- Joins a robot arm to the flat steel deck of a trolley. Datum: the arm's vertical axis, at the middle of the deck's hole pattern; x runs along the deck.
- Deck: four M8 threads at x ±220, y ±80.
- Arm's foot: flat, 172 mm across, held by four M8 x 35 screws on a radius of 74 mm, at 45° to x. They reach 15 mm below the foot and may not touch the deck.
- Two hardened pins locate the foot and are held in this part, each sunk 6 mm: a 6 m6 dowel at (-10, 73.32), and a diamond pin with a 4 r6 shank at (-10, -73.32).
- Loads: 315 N m about the axis, and about 335 N m tipping in any direction, when a brake catches the moving arm and its clutch slips. The motors alone give 207 and about 220 N m.
- Damp greenhouse air.
- 2,000 a year.

The deck supports the plate from below, so the foot's screws settle its thickness. They need 15 mm of thread, and 20 mm leaves 5 mm under their ends. Tipping pulls a screw with 2 x 335 / (4 x 0.074) = 2.3 kN, well under a preload of 10 kN. That preload also resists turning by friction: 4 x 10 kN x 0.15 = 6 kN, against 315 / 0.074 = 4.3 kN.

The outline is a plain 480 x 220 mm rectangle, which leaves 20 and 30 mm beyond the deck screws' centres. It is laser-cut from 6061-T6, which stands damp air uncoated. Four 9 mm holes pass the deck's M8 screws with play.

The foot's threads and both pin holes are made in one set-up, since the distance between the pins decides whether the foot goes on. The pin holes are reamed to 6 and 4 mm, so the pins can't be swapped. All holes go right through, so a pin can be driven out from below.

CAD program (OpenSCAD, mm):

```openscad
// Mounting plate.

$fn = 96;

plate_l = 480;
plate_w = 220;
plate_t = 20;
plate_holes = [440, 160];
plate_hole = 9;
base_bolt_r = 74;
base_bolt_hole = 8;
dowel_d = 6;
dowel_span = 146.64;
dowel_offset = 10;
diamond_shank = 4;
eps = 0.01;

function spaced(count, start = 0) = [for (k = [0 : count - 1]) start + k * 360 / count];

dowels = [for (side = [1, -1]) [-dowel_offset, side * dowel_span / 2]];
plate_pin_holes = [[dowels[0], dowel_d], [dowels[1], diamond_shank]];

module hole(d) {
    translate([0, 0, -plate_t - eps])
        cylinder(d = d, h = plate_t + 2 * eps);
}

difference() {
    translate([-plate_l / 2, -plate_w / 2, -plate_t])
        cube([plate_l, plate_w, plate_t]);

    for (a = spaced(4, 45))
        rotate([0, 0, a])
            translate([base_bolt_r, 0, 0])
                hole(base_bolt_hole);

    for (pin = plate_pin_holes)
        translate(pin[0])
            hole(pin[1]);

    for (x = [-1, 1], y = [-1, 1])
        translate([x * plate_holes[0] / 2, y * plate_holes[1] / 2, 0])
            hole(plate_hole);
}
```
